This plate carries two electric screwdrivers on a vertical slide and is moved by an air cylinder. Datum: midway between the drivers, on the plate's underside; y points to the rear.

- Drivers: at x = ±32, y = 0. Their 28 mm noses pass down through. Clamping collars, 42 mm in diameter, sit on top, each with M3 threads 9 mm to both sides at y = 15.
- Cylinder coupling on top at y = 60, with M5 threads at x = ±14.
- Carriage below, from y = 73 to 83, with M5 threads in its top edge at x = -28, 0 and 28, y = 78.
- Guide blocks behind y = 83 stand 3.4 mm higher than the underside.
- Two rods, 9.5 mm in diameter, slide through at x = ±60, y = 68. Springs push up from below round them; 26 mm washers land on top.
- Worst load: 415 N between cylinder and drivers, with the air at 0.6 MPa. At the set 0.3 MPa it is 207 N.
- 120 a year.

All interfaces lie in one plane, so a flat plate does the job: 6061-T6, milled from both sides, anodised. It is 148 mm wide and 106 mm deep. The width leaves 9 mm of metal outside the rods' holes, and the rear edge stops at y = 83 because the guide blocks stand higher than the underside.

Thickness is 12 mm. With the cylinder at y = 60 and the drivers at y = 0, the plate bends under 415 x 0.060 = 25 N m, about 8 MPa across the rods' holes. The drivers rise by roughly 0.04 mm, so they stay upright.

- **Driver holes:** 28.4 mm, so the collars hold the drivers and the plate doesn't.
- **Rod holes:** 10 mm for 9.5 mm rods. The carriages are guided elsewhere, and a close fit here would fight that guide.
- **Carriage screws:** sunk from above, with 6.5 mm left under their heads.

CAD program (CadQuery, mm):

```python
"""Driver plate."""

import cadquery as cq

BOTH = (-1, 1)
CLEAR = {3: 3.4, 4: 4.5, 5: 5.5, 6: 6.6, 8: 9.0}
COUNTERBORE = {3: (6.2, 3.5), 4: (7.8, 4.5), 5: (9, 5.5), 6: (11, 6.5), 8: (14, 8.5)}
COLUMN_Y = 109
BACK_T = 10
BACK_Y = COLUMN_Y - BACK_T
RAIL_X = 28
BLOCK_H = 16
CARRIAGE_T, CARRIAGE_BACK = 10, BACK_Y - BLOCK_H
CARRIAGE_Y = CARRIAGE_BACK - CARRIAGE_T
CARRIAGE_MID = CARRIAGE_Y + CARRIAGE_T / 2
SHELF_SCREWS = (-RAIL_X, 0, RAIL_X)
CYLINDER_Y = 60
DRIVER_X = 32
DRIVER_PLATE_T = 12
DRIVER_PLATE_W = 148
DRIVER_PLATE_FRONT = -23
DRIVER_NOSE_D = 28
COLLAR_SCREWS = [(s * 9, 15) for s in BOTH]
COUPLING_SCREWS = (-14, 14)
HANGER_X = 60
HANGER_Y = 68
HANGER_HOLE = 10


def mirrored(half):
    """A whole outline from its right half."""
    return half + [(-x, y) for x, y in reversed(half)]


half, t = DRIVER_PLATE_W / 2, DRIVER_PLATE_T
plate = (
    cq.Workplane("XY")
    .polyline(mirrored([(half - 8, DRIVER_PLATE_FRONT), (half, DRIVER_PLATE_FRONT + 8), (half, CARRIAGE_BACK)]))
    .close()
    .extrude(t)
    .faces(">Z")
    .workplane(origin=(0, 0, t))
    .pushPoints([(s * DRIVER_X, 0) for s in BOTH])
    .hole(DRIVER_NOSE_D + 0.4)
    .pushPoints([(s * DRIVER_X + x, y) for s in BOTH for x, y in COLLAR_SCREWS])
    .hole(CLEAR[3])
    .pushPoints([(s * HANGER_X, HANGER_Y) for s in BOTH])
    .hole(HANGER_HOLE)
)

# A 45 degree chamfer at the mouth of each hanger bore.
plate = plate.faces("<Z").edges(cq.selectors.RadiusNthSelector(1)).chamfer(0.3)

top = cq.Plane(origin=(0, 0, t), xDir=(1, 0, 0), normal=(0, 0, 1))
result = (
    cq.Workplane(top)
    .add(plate.val())
    .pushPoints([(x, CYLINDER_Y) for x in COUPLING_SCREWS])
    .hole(CLEAR[5])
    .pushPoints([(x, CARRIAGE_MID) for x in SHELF_SCREWS])
    .cboreHole(CLEAR[5], *COUNTERBORE[5])
)
```
